- On a granulator's vent, a felt sock filters the air that leaves the bowl, and a cage protects the sock. One part has to join both to the vent tube.
- Datum: the tube's upper flange, an ISO 2852 clamp joint of 50.5 mm with a 32 mm bore. The clamp and its nut reach 12 mm above the joint.
- Sock: bore 34 mm, felt 1.5 mm thick, open end down, with a 13 mm cuff. A band 7 mm wide clamps it and must not slide off.
- Cage: outside 50 mm, internal thread M44 × 1.5 over 11 mm, then a shoulder down to a 42 mm bore. It screws on over the sock.
- Air: 12 l/min, dusty, at no more than 20 mbar.
- The sock is changed with each product, and everything here is washed.
- 30 a year.

All its joints are round and share one axis, so the adapter is a turned part. Spigot, thread, neck and bore come from one chucking. I choose 316L, as dusty air from the product passes through.

- **Flange:** 50.5 mm with the standard gasket groove, so it fits the stock clamp.
- **Neck:** 27 mm outside and 23 mm inside. The thread starts 38 mm above the flange's face, well clear of the clamp, so the clamp can be opened with the cage on.
- **Bore:** 12 l/min through 415 mm² is 0.5 m/s, so 23 mm doesn't choke the vent.
- **Thread:** M44 × 1.5 on a collar 11 mm long. The cage's shoulder stops on top of it.
- **Spigot:** 34 mm in diameter and 13 mm long, for the whole cuff. A bead 0.6 mm high stands 9 mm above the collar; the 7 mm band sits below it and can't slip off with the sock.

The part in build123d (millimetres):

```python
"""Cage adapter."""

from math import radians, tan
from build123d import *

VENT_FLANGE = 50.5
BINDER_FLANGE = 64
FERRULE_LIP = 2.85
FERRULE_TAPER = 20
BEAD_D = 3.2
BEAD_CIRCLE = {VENT_FLANGE: 43.5, BINDER_FLANGE: 56.5}
ADAPTER_L = 38
ADAPTER_NECK = 27
ADAPTER_BORE = 23
CAGE_THREAD = 44
CAGE_SEAT = 11
SOCK_BORE = 34
CUFF_L = 13
CUFF_BEAD = 0.6
UP = (0, 0, 1)
ON_BASE = (Align.CENTER, Align.CENTER, Align.MIN)


def outline(points, plane=Plane.XZ):
    """A closed outline; a third number rounds that corner."""
    with BuildSketch() as sketch:
        Polygon(*[p[:2] for p in points], align=None)
        for p in points:
            if len(p) > 2:
                fillet(sketch.vertices().sort_by_distance((p[0], p[1], 0))[0], p[2])
    return plane * sketch.sketch


def boss(d, length, *places, way=UP, mode=Mode.ADD):
    with Locations(*[Plane(origin=p, z_dir=way).location for p in places or [(0, 0, 0)]]):
        Cylinder(d / 2, length, align=ON_BASE, mode=mode)


def drill(d, depth, *places, way=UP):
    boss(d, depth, *places, way=way, mode=Mode.SUBTRACT)


def turn(*points, base=0, mode=Mode.ADD):
    """Revolves a half section of (radius, z) about z; the station base becomes the piece's origin."""
    revolve(outline([(p[0], p[1] - base, *p[2:]) for p in points]), Axis.Z, mode=mode)


def clamp_flange(flange, neck, z=0, way=1):
    """The outside of a clamp flange whose face lies at z and whose neck runs along way."""
    return [(flange / 2, z), (flange / 2, z + way * FERRULE_LIP), (neck / 2, z + way * (FERRULE_LIP + (flange - neck) / 2 * tan(radians(FERRULE_TAPER))))]


def bead(flange, *faces, mode=Mode.SUBTRACT):
    """The gasket's bead, or its groove, ISO 2852."""
    with Locations(*[(0, 0, z) for z in faces]):
        Torus(BEAD_CIRCLE[flange] / 2, BEAD_D / 2, mode=mode)


r, seat, spigot = CAGE_THREAD / 2, ADAPTER_L + CAGE_SEAT, SOCK_BORE / 2
top = seat + CUFF_L
with BuildPart() as part:
    turn((0, 0), *clamp_flange(VENT_FLANGE, ADAPTER_NECK), (ADAPTER_NECK / 2, ADAPTER_L), (r, ADAPTER_L), (r, seat - 0.5), (r - 0.5, seat), (0, seat))  # M44 x 1.5
    turn((0, seat), (spigot, seat), (spigot, top - 4), (spigot + CUFF_BEAD, top - 4), (spigot + CUFF_BEAD, top - 2.5), (spigot - 0.5, top), (0, top))
    drill(ADAPTER_BORE, top)
    bead(VENT_FLANGE, 0)

result = part.part
```
